This gear turns the drive shaft of one track on a mobile robot. Distances run along the shaft from the near face of its end bearing, away from the bearing.

1. It meshes with a 30-tooth pinion of module 1.5 at 76.5 mm centres, and reduces 2.4:1. The pinion's teeth lie from 4 to 19 mm.
2. The shaft is 17 mm in diameter and ends at 17.5 mm. A 5 mm key lies from 2 to 16 mm. An M6 screw in the shaft's end, with a 25 mm washer, clamps the gear against the bearing.
3. The bearing's inner ring is 19.9 mm across. A hollow shaft round the bearing turns separately and ends level with its face.
4. A fixed wall with a 42 mm hole ends at 2 mm.
5. Shaft torque is 25 N m, with peaks of 50 N m.
6. Weight matters. We need 240 a year.

The ratio and centre distance call for 72 teeth. At 50 N m the tooth force is 50 / 0.054 = 926 N. On a 14 mm face that gives roughly 100 MPa at the root, so 42CrMo4 with hardened teeth has ample margin.

The blank is turned, hobbed and broached. The bore is ground last, true to the hardened teeth.

The gear is 18 mm long at the bore, 0.5 mm past the shaft's end, so the screw clamps the gear and not the shaft. That length also covers the whole key. The 26 mm hub stops 1 mm short of the bearing, clear of the hollow shaft. Only a 19.8 mm nose goes on to touch the inner ring.

Six 25 mm holes between hub and rim remove about 320 g and still leave 8.6 mm under the teeth.

The part in build123d (millimetres):

```python
"""Track gear. The bearing's near face lies at z = 72, and the brief's distances run from there toward -z."""

import math
from build123d import *

TRACK_MODULE = 1.5
TRACK_GEAR = 72
TRACK_GEAR_IN = 54
TRACK_GEAR_OUT = 68
AXES = {"x": Vector(1, 0, 0), "y": Vector(0, 1, 0), "z": Vector(0, 0, 1)}
CUT = Mode.SUBTRACT


def polar(r, angle, centre=(0, 0)):
    return centre[0] + r * math.cos(math.radians(angle)), centre[1] + r * math.sin(math.radians(angle))


def bolt_circle(d, count, start=0, centre=(0, 0)):
    return [polar(d / 2, start + 360 * k / count, centre) for k in range(count)]


def outline(*corners):
    """A polygon of corners (u, v), or (u, v, r) where it is rounded."""
    points, ends, edges = [Vector(c[0], c[1]) for c in corners], [], []
    for k, here in enumerate(points):
        r = corners[k][2] if len(corners[k]) > 2 else 0
        back, ahead = (points[k - 1] - here).normalized(), (points[(k + 1) % len(points)] - here).normalized()
        half = math.radians(back.get_angle(ahead)) / 2
        ends.append((here + back * r / math.tan(half), here + ahead * r / math.tan(half)))
        if r:
            edges.append(Edge.make_three_point_arc(ends[k][0], here + (back + ahead).normalized() * (r / math.sin(half) - r), ends[k][1]))
    edges += [Edge.make_line(ends[k - 1][1], ends[k][0]) for k in range(len(points)) if (ends[k - 1][1] - ends[k][0]).length > 1e-6]
    return Face(Wire.combine(edges)[0])


def box(u0, u1, v0, v1, r=0):
    return outline((u0, v0, r), (u1, v0, r), (u1, v1, r), (u0, v1, r))


def disc(d, at=(0, 0)):
    return Face(Wire.make_circle(d / 2, Plane((*at, 0))))


def pad(axis, start, end, *faces, mode=Mode.ADD):
    """Sketches the faces across an axis, and extrudes them from start to end."""
    with BuildSketch({"x": Plane.YZ, "y": Plane.XZ, "z": Plane.XY}[axis].offset(-start if axis == "y" else start)) as sketch:
        add(list(faces))
    extrude(sketch.sketch, amount=abs(end - start), dir=AXES[axis] * (end - start), mode=mode)


def pocket(axis, start, end, *faces):
    pad(axis, start, end, *faces, mode=CUT)


def section(corners):
    """A half section of corners (r, z), or (r, z, c) where it is chamfered, in the XZ plane."""
    points, out = [Vector(c[0], 0, c[1]) for c in corners], []
    for k, here in enumerate(points):
        sides = (points[k - 1], points[(k + 1) % len(points)])
        out += [here + (p - here).normalized() * corners[k][2] for p in sides] if len(corners[k]) > 2 else [here]
    return Face(Wire.make_polygon(out))


def turn(*corners, places=(Location(),), mode=Mode.ADD):
    """Revolves a half section about z, at each of the places."""
    solid = Solid.revolve(section(corners), 360, Axis.Z)
    add([solid.moved(place) for place in places], mode=mode)


def tooth_half(module, teeth, backlash, r):
    """Half the angle that an involute tooth takes up at that radius."""
    pitch, pressure = module * teeth / 2, math.radians(20)
    angle = math.acos(min(pitch * math.cos(pressure) / r, 1))
    return math.degrees(math.pi / 2 / teeth - backlash / 2 / pitch + math.tan(pressure) - pressure - math.tan(angle) + angle)


def involute(module, teeth, backlash):
    """A gear's outline across its axis, with a tooth on +x."""
    tip, root = module * (teeth / 2 + 1), module * (teeth / 2 - 1.25)
    halves, edges = {r: tooth_half(module, teeth, backlash, r) for r in (root, (root + tip) / 2, tip)}, []
    for k in range(teeth):
        mid = 360 * k / teeth
        edges += [Edge.make_three_point_arc(*(polar(r, mid - half) for r, half in halves.items())),
                  Edge.make_three_point_arc(*(polar(tip, mid + s * halves[tip]) for s in (-1, 0, 1))),
                  Edge.make_three_point_arc(*(polar(r, mid + half) for r, half in reversed(halves.items()))),
                  Edge.make_line(polar(root, mid + halves[root]), polar(root, mid + 360 / teeth - halves[root]))]
    return Face(Wire(edges))


SPUR_BACKLASH = 0.08


def keyway_top(width, r):
    return round(r + 0.4 * width + 0.3, 2)


def keyway(width, r, start, end):
    pocket("z", start, end, box(0, keyway_top(width, r), -width / 2, width / 2))


def track_gear_blank(stock=0):
    """With so much stock in the bore, which is ground."""
    bore = 8.5 - stock
    with BuildPart() as blank:
        tip = TRACK_MODULE * (TRACK_GEAR / 2 + 1)
        turn((bore, TRACK_GEAR_IN, 0.5 + stock), (tip, TRACK_GEAR_IN), (tip, TRACK_GEAR_OUT), (13, TRACK_GEAR_OUT), (13, 71), (9.9, 71), (9.9, 72), (bore, 72, 0.3 + stock))
        pocket("z", TRACK_GEAR_IN, TRACK_GEAR_OUT, *[disc(25, at) for at in bolt_circle(62, 6, 30)])
    return blank.part


with BuildPart() as gear:
    add(track_gear_blank())
    pad("z", TRACK_GEAR_IN, 72, involute(TRACK_MODULE, TRACK_GEAR, SPUR_BACKLASH), mode=Mode.INTERSECT)
    keyway(5, 8.5, TRACK_GEAR_IN, 72)

result = gear.part
```
